Each arm of a rope-climbing toy is worked by a gear that is also its crank. Levels run outward from the collar of the gear's axle pin.

- Axle: acetal snap pin, 3.8 mm shank; its barbs hold a 4 mm hole's edge at 4.2 and end at 5.4.
- Driver: acetal, 12 teeth, module 0.8, shift +0.3, at 14.4 mm centres, teeth from −0.1 to 2.9. Its flange lies below −0.1; its 7 mm boss reaches 3.3. This gear turns at half its speed.
- Crank pin: 5 mm off the axis, fluted end 4.09 mm across and 3.4 mm long, pressed in until its collar bears at 5.2. The arm's middle is at 8.3.
- Gearbox wall: ABS, at −0.5, with a 1.4 mm timing dimple that must be visible behind the crank pin's place before that pin goes in.
- Stalled with the arm held: 14 N at the crank pin, 7.2 N at the teeth.
- 400,000 a year, at toy prices.

Half the driver's speed means 24 teeth, shifted −0.3. The shared face is 2.7 mm, so a stall gives about 11 MPa at the teeth. ABS bears that and costs less than acetal, and the driver and the axle that rub on it are acetal already. It is injection moulded.

The arm pulls well outside the hub, so 14 N tips the gear with 14 × 6.2 = 87 N mm. A ring 16.4 mm across on the back stands 0.2 mm from the wall. It touches there before the teeth can close their 0.3 mm gap to the driver's flange. There ABS rubs on ABS, which wears and squeaks when dry, so the ring gets a smear of silicone grease.

The hub's 4 mm hole runs from 0.1 to 4.1 and ends in a sharp edge for the barbs, inside a 5.4 mm recess. The crank pin's hole is 4 mm long and open behind, so the timing dimple shows through it. A 6.4 mm wide bridge joins this hole to the hub, and the rest of the back is hollow. A 21 mm disc closes the outer side of the teeth. Two 2.8 mm holes go through the face.

CAD program (build123d, mm):

```python
"""Crank gear. Levels here are 13 mm more than the brief's: the outer face of the axle pin's collar lies at 13."""

from functools import cache
from math import acos, atan2, cos, degrees, hypot, radians, sin, tan, tau
from build123d import *

def polar(length, angle, start=(0, 0)):
    return start[0] + length * cos(radians(angle)), start[1] + length * sin(radians(angle))


def bearing(a, b):
    return degrees(atan2(b[1] - a[1], b[0] - a[0]))


def apart(a, b):
    return hypot(b[0] - a[0], b[1] - a[1])


HOLE = 4
BAR = 4
BOSS = 6.2
DRAFT, FINE_DRAFT = 1, 0.6
SLOPE = tan(radians(FINE_DRAFT))
STRAIGHT = 2.9  # the longest seat without draft
LEAD = 0.3
EDGE = 0.35
PLAY = 0.1
BARB_ROOM = 5.2
COLLAR_LONG = 1
GEAR_IN, TEETH_IN, TEETH_OUT, DISC_OUT, CRANK_OUT = 12.7, 13.2, 16.2, 17.4, 18.2
AXLE_SEAT = 12
HUB_IN = AXLE_SEAT + COLLAR_LONG + PLAY
MODULE = 0.8
WHEEL_TEETH = 24
SHIFT = 0.3
DISC, CRANK_FACE, GEAR_POCKET = 21, 18.4, 14.6
THROW = 5
FACE_HOLE, FACE_HOLE_AT = 2.8, 5.6
STEADY_RING = 16.4  # on the crank gear's back: it meets the gearbox wall before the teeth meet the driver's flange
ORIGIN = (0, 0)


def belt(nodes):
    """The outline round corners (x, y) and circles (x, y, radius), counter-clockwise."""
    nodes = [(n[:2], n[2] if len(n) > 2 else 0) for n in nodes]
    runs = []
    for (a, ra), (b, rb) in zip(nodes, nodes[1:] + nodes[:1]):
        out = bearing(a, b) - degrees(acos((ra - rb) / apart(a, b)))
        runs.append((polar(ra, out, a), polar(rb, out, b), out, b, rb))
    edges = []
    for (start, end, out, centre, r), (onward, _, next_out, _, _) in zip(runs, runs[1:] + runs[:1]):
        edges.append(Edge.make_line(start, end))
        if r:
            edges.append(Edge.make_three_point_arc(end, polar(r, out + (next_out - out) % 360 / 2, centre), onward))
    face = Face(Wire(edges))
    return face if face.normal_at().Z > 0 else -face


def disc(at, d):
    return Face(Wire.make_circle(d / 2)).translate((*at, 0))


def oblong(at, wide, high, turn=0):
    return Face.make_rect(wide, high).rotate(Axis.Z, turn).translate((*at, 0))


def strip(a, b, wide):
    return belt([(*a, wide / 2), (*b, wide / 2)])


def drawn(face, start, end, edge=0, draft=DRAFT):
    """A face extruded from one level to another; it narrows by its draft, and its far edge may be rounded."""
    high = abs(end - start)
    solid = Solid.extrude_taper(face, (0, 0, high), draft) if draft else Solid.extrude(face, (0, 0, high))
    if edge:
        solid = solid.fillet(edge, solid.faces().sort_by(Axis.Z)[-1].outer_wire().edges())
    return (solid if end > start else solid.mirror(Plane.XY)).translate((0, 0, start))


def pad(face, start, end, edge=0, draft=DRAFT, on=Plane.XY):
    add(on * drawn(face, start, end, edge, draft))


def pocket(face, mouth, floor, draft=DRAFT, on=Plane.XY):
    add(on * drawn(face, mouth, floor, 0, draft), mode=Mode.SUBTRACT)


def turned(profile, at=ORIGIN):
    """(radius, level) points revolved about the upright through a place."""
    return Solid.revolve(Face(Wire.make_polygon([(r, 0, z) for r, z in profile])), 360, Axis.Z).translate((*at, 0))


def hole(at, mouth, end, d=HOLE, through=True, draft=True):
    """A hole with a lead-in at each open end; a deep blind one has draft."""
    way, r, deep = (1 if end > mouth else -1), d / 2, abs(end - mouth)
    far = [(r, end - way * LEAD), (r + LEAD / 2, end)] if through else [(r - deep * SLOPE * (draft and deep > STRAIGHT + LEAD), end)]
    add(turned([(0, mouth), (r + LEAD / 2, mouth), (r, mouth + way * LEAD), *far, (0, end)], at), mode=Mode.SUBTRACT)


def snap_hole(at, mouth, end):
    """A hole with a sharp far edge, for barbs to catch on."""
    hole(at, mouth, end, through=False, draft=False)


def gear(module, teeth, shift):
    """Involute teeth of 20 degrees with a moulded gear's backlash; one tooth points along +Y. A pinion's tips are shortened."""
    pressure, pitch_r = radians(20), module * teeth / 2
    base, root, tip = pitch_r * cos(pressure), pitch_r + module * (shift - 1.25), pitch_r + module * (shift + (0.9 if shift > 0 else 1))

    def half(r):
        roll = acos(min(base / r, 1))
        return degrees((tau / 4 + 2 * shift * tan(pressure) - 0.09) / teeth + tan(pressure) - pressure - tan(roll) + roll)

    foot = base if base > root + 0.05 else root
    radii, edges = (foot, foot + 0.45 * (tip - foot), tip), []
    for k in range(teeth):
        mid, step = 90 + 360 * k / teeth, 360 / teeth
        rising, falling = ([polar(r, mid + way * half(r)) for r in radii[::-way]] for way in (-1, 1))
        edges += [Edge.make_three_point_arc(*rising), Edge.make_line(rising[-1], falling[0]), Edge.make_three_point_arc(*falling)]
        gap = [falling[-1], polar(root, mid + half(foot)), polar(root, mid + step - half(foot)), polar(foot, mid + step - half(foot))]
        edges += [Edge.make_line(a, b) for a, b in zip(gap, gap[1:]) if apart(a, b) > 1e-6]
    return Face(Wire(edges))


@cache
def make_crank_gear():
    pin = (0, THROW)
    with BuildPart() as crank:
        pad(disc(ORIGIN, DISC), TEETH_OUT, DISC_OUT, EDGE)
        pad(disc(ORIGIN, CRANK_FACE + 1), DISC_OUT, CRANK_OUT, draft=30)
        pad(gear(MODULE, WHEEL_TEETH, -SHIFT), TEETH_OUT, TEETH_IN, draft=0)
        pad(disc(ORIGIN, STEADY_RING), TEETH_IN, GEAR_IN)
        pocket(disc(ORIGIN, GEAR_POCKET), GEAR_IN, TEETH_OUT)
        pad(strip(ORIGIN, pin, BOSS + 0.2), TEETH_OUT, CRANK_OUT - BAR)
        pad(disc(ORIGIN, BOSS + 0.2), CRANK_OUT - BAR, HUB_IN)
        pocket(disc(ORIGIN, BARB_ROOM + 0.2) + oblong((0, THROW / 2), 2.6, THROW), CRANK_OUT, HUB_IN + BAR, 0)
        snap_hole(ORIGIN, HUB_IN, HUB_IN + BAR)
        hole(pin, CRANK_OUT, CRANK_OUT - BAR)
        for way in (-1, 1):
            hole((way * FACE_HOLE_AT, 0), CRANK_OUT, TEETH_OUT, FACE_HOLE)
    return crank.part


result = make_crank_gear()
```
